Four quadcopter arms meet at the middle of the frame, lying on a floor plate. This part clamps them down from above and carries the control board.

Requirements, measured from the frame's centre:
- The arms lie at 52.1° either side of the fore-and-aft axis, front and rear. They are 12 mm wide, begin 8 mm out, and fill the space directly below, so nothing may stand out underneath.
- M3 screws come up from below at the centre and 24.5 mm out along each arm. There is no access for a spanner above them once the board is on.
- Each arm lifts with 5.3 N, 79.8 mm out.
- Two 2 mm dowels at 5.5 mm, fore and aft, locate it. They stand in a key as thick as the arms, which fills the middle between the arms' roots.
- The board sits above on soft mounts, on four M2 screws in a 25.5 mm square.
- Keep it light; 100 a year.

The plate only has work to do above the arms, so it is an X with limbs 11 mm wide. They reach 29.5 mm out, 5 mm past the screws. An arm that lifts levers against the limb's end with 5.3 × (79.8 − 8)/(29.5 − 8) = 18 N. Over 5 mm that bends the section beside the nut, 6.8 × 2 mm, to about 20 MPa, which phenolic laminate bears easily. The inner corners have a 7 mm radius.

No spanner reaches the M3 screws from above, so the plate has five 4.2 mm holes for press nuts, which can't turn.

The board's M2 screws fall over the arms. Their heads go into countersinks on the underside, 4.6 mm wide, which take a 4.48 mm head just below the surface. The outline is routed from 2 mm sheet, and the countersinks are drilled with the plate turned over. Dowel holes are 2.05 mm, so the plate drops on.

The part in CadQuery (millimetres):

```python
"""Middle plate. The X that clamps the arm roots and carries the board screws. Its countersinks face the arms"""

import math
import cadquery as cq

PLATE_T = 2
EDGE_BREAK = 0.4
M2_CLEAR = 2.2
M2_SINK = 4.6  # countersink for ISO 10642 M2
PRESS_NUT_HOLE = 4.2  # the M3 press nut's knurl bites into it
MOTOR_X = 49
MOTOR_Y = 63
ARM_ANGLE = math.degrees(math.atan2(MOTOR_Y, MOTOR_X))
ROTORS = {"front left": (-1, -1, -1, 78), "front right": (-1, 1, 1, 255), "rear right": (1, 1, -1, 78), "rear left": (1, -1, 1, 259)}
STACK_PITCH = 25.5  # 25.5 x 25.5 M2 pattern of the control board
ARM_SCREW_R = 24.5
DOWELS = [(side * 5.5, 0) for side in (-1, 1)]  # they clock the key and the middle plate to the bottom plate
DOWEL_SLIP_D = 2.05  # in the two plates
MIDDLE_HALF_W = 5.5
MIDDLE_REACH = ARM_SCREW_R + 5
MIDDLE_WAIST_R = 7


def polar(r, degrees):
    return r * math.cos(math.radians(degrees)), r * math.sin(math.radians(degrees))


ARM_ANGLES = [math.degrees(math.atan2(sy * MOTOR_Y, sx * MOTOR_X)) for sx, sy, _, _ in ROTORS.values()]
ARM_SCREWS = [(0, 0)] + [polar(ARM_SCREW_R, a) for a in ARM_ANGLES]

bar = (
    cq.Workplane("XY")
    .rect(2 * MIDDLE_REACH, 2 * MIDDLE_HALF_W)
    .extrude(PLATE_T)
    .edges("|Z")
    .fillet(MIDDLE_HALF_W - 1)
)
waist = cq.selectors.BoxSelector((-10, -10, 0), (10, 10, PLATE_T))

plate = (
    bar.rotate((0, 0, 0), (0, 0, 1), ARM_ANGLE)
    .union(bar.rotate((0, 0, 0), (0, 0, 1), -ARM_ANGLE))
    .edges("|Z")
    .edges(waist)
    .fillet(MIDDLE_WAIST_R)
    .faces(">Z")
    .edges()
    .chamfer(EDGE_BREAK)
)
plate = plate.faces(">Z").workplane(origin=(0, 0, 0)).pushPoints(ARM_SCREWS).hole(PRESS_NUT_HOLE)
plate = plate.faces(">Z").workplane(origin=(0, 0, 0)).pushPoints(DOWELS).hole(DOWEL_SLIP_D)
plate = (
    plate.faces("<Z")
    .workplane(origin=(0, 0, 0))
    .rarray(STACK_PITCH, STACK_PITCH, 2, 2)
    .cskHole(M2_CLEAR, M2_SINK, 90)
)

result = plate
```
